- Carries torque down a robot's forearm, from a belt pulley to a mitre gear, with another shaft running inside it.
- Datum: elbow axis, x forward.
- Pulley: bore 25, x = −188 to −164. Mitre gear: bore 25, x = 785 to 811. Each is held by two M5 set screws, 90° apart, at x = −169 and 793.
- Bearings outside: needle bearing running directly on this part at −158 to −142; thin ball bearing at 314 to 318; ball bearing at 773 to 785. All are for 25 mm. The first two sit in an outer steel tube, 40 × 32.2 mm, which turns too and is carried at −135 to −123 and 612 to 664.
- Seals outside, with their lips on this part: at −162 to −158 and 762 to 769.
- Inner shaft: 12 mm, to 5,000 rpm. Bearings available: needle 12 × 19 × 12, thin ball 12 × 18 × 4, seal 12 × 19 × 3. Its thrust bearings, 12 × 26 × 4, bear on both ends of this part.
- Torque 2.2 N·m peak, speed to 5,330 rpm.
- 40 a year.

Torque is trivial here: about 1 MPa. Speed and running surfaces decide. A needle bearing rolls directly on the outside, so I use hardened, ground 25 mm hollow shafting, sawn, then ground square at both ends to 999 mm for the thrust bearings.

On its end bearings alone, 929 mm apart, the tube would whirl near 4,400 rpm, below its top speed. The ball bearing at 314 halves the span. On a stiff seat that would raise the speed fourfold, but the outer tube that holds it bends too: with the inner shaft's weight added, all three bow together near 8,000 rpm. That is still half as much again as the top speed.

The 12 mm inner shaft is worse: about 1,500 rpm over the full length. Two thin ball bearings at x = 144 and 477 cut it into thirds of some 330 mm, good for about 13,000 as long as the tube itself stays straight. They are bonded into the 18.2 mm bore through 2.5 mm cross holes.

Both ends are reamed to 18.99 mm, 16 mm deep, for a needle bearing and its seal, which take up 15 mm. Drilled dimples seat the set screws, clear of the needle bearings inside. Ground lead-ins ease the bearings on. The outer seals go on over a thin fitting sleeve, which keeps their lips off the edges of the dimples and cross holes.

The part in OpenSCAD (millimetres):

```openscad
// J5 tube. It lies along z, which is the brief's x; z = 0 is level with the elbow axis.

$fn = 96;

BOTH = [-1, 1];
J6_SEAL_W = 3;  // radial shaft seal of the J6 shaft
J5_TUBE = [25, 18.2];  // outside, inside
PULLEY_FACE = 11;
TUBE_PULLEY_X = -164;
TUBE_PULLEY_HUB = 11;
CROSS_X = 857;
PRONG_OUT = 76;
CARTRIDGE_NOSE = -34;
MITRE_BACK = PRONG_OUT + CARTRIDGE_NOSE;
THRUST_T = 4;
PULLEY_SET_Z = 5;
TUBE_SET_Z = 64;
TUBE_MITRE_ROOM = MITRE_BACK + THRUST_T;
J5_TUBE_X = [TUBE_PULLEY_X - TUBE_PULLEY_HUB - PULLEY_FACE - 2, CROSS_X - TUBE_MITRE_ROOM];
NEEDLE_D = 19;
NEEDLE_L = 12;
SHAFT_LEAD = [0.45, 2];  // drop, run
NEEDLE_SEAT_L = NEEDLE_L + J6_SEAL_W;
INNER_STEADIES = [144, 477];
STEADY_L = 4;
BOND_HOLE_D = 2.5;
DIMPLE_D = 5.2;
DIMPLE_DEPTH = 1;

POINT_ANGLE = 31;  // of a drill's point, from the flat
eps = 0.5;


// Ground shafting along z, solid or hollow, with a lead-in at each end.
module shaft(outside, inside, span) {
    r = outside / 2;
    low = span[0];
    high = span[1];
    drop = SHAFT_LEAD[0];
    run = SHAFT_LEAD[1];
    rotate_extrude()
        polygon([
            [inside / 2, low], [r - drop, low], [r, low + run],
            [r, high - run], [r - drop, high], [inside / 2, high]
        ]);
}

// A blind hole down from z = 0; the drill's point has the diameter core.
module blind_hole(d, depth, core) {
    rotate_extrude()
        polygon(concat(
            [[0, eps], [d / 2, eps], [d / 2, -depth]],
            core < d ? [[core / 2, -depth]] : [],
            [[0, -depth - core / 2 * tan(POINT_ANGLE)]]
        ));
}

module needle_seat() {
    d = NEEDLE_D - 0.01;  // M6
    blind_hole(d, NEEDLE_SEAT_L + 1, d - 0.2);
}

// Two set screw dimples, toward -y and +x.
module dimples(x) {
    for (turn = [-90, 0])
        translate([0, 0, x])
            rotate([0, 0, turn])
                translate([J5_TUBE[0] / 2, 0, 0])
                    rotate([0, 90, 0])
                        blind_hole(DIMPLE_D, DIMPLE_DEPTH, DIMPLE_D);
}

// Through the wall on the +y side.
module bond_hole(x) {
    wall = (J5_TUBE[0] - J5_TUBE[1]) / 2;
    translate([0, J5_TUBE[0] / 2 + eps, x])
        rotate([90, 0, 0])
            cylinder(d = BOND_HOLE_D, h = wall + 1 + eps);
}


difference() {
    shaft(J5_TUBE[0], J5_TUBE[1], J5_TUBE_X);

    for (i = [0, 1])
        translate([0, 0, J5_TUBE_X[i]])
            mirror([0, 0, BOTH[i] < 0 ? 1 : 0])
                needle_seat();

    dimples(TUBE_PULLEY_X - PULLEY_SET_Z);
    dimples(CROSS_X - TUBE_SET_Z);

    for (x = INNER_STEADIES)
        bond_hole(x + STEADY_L / 2);
}
```
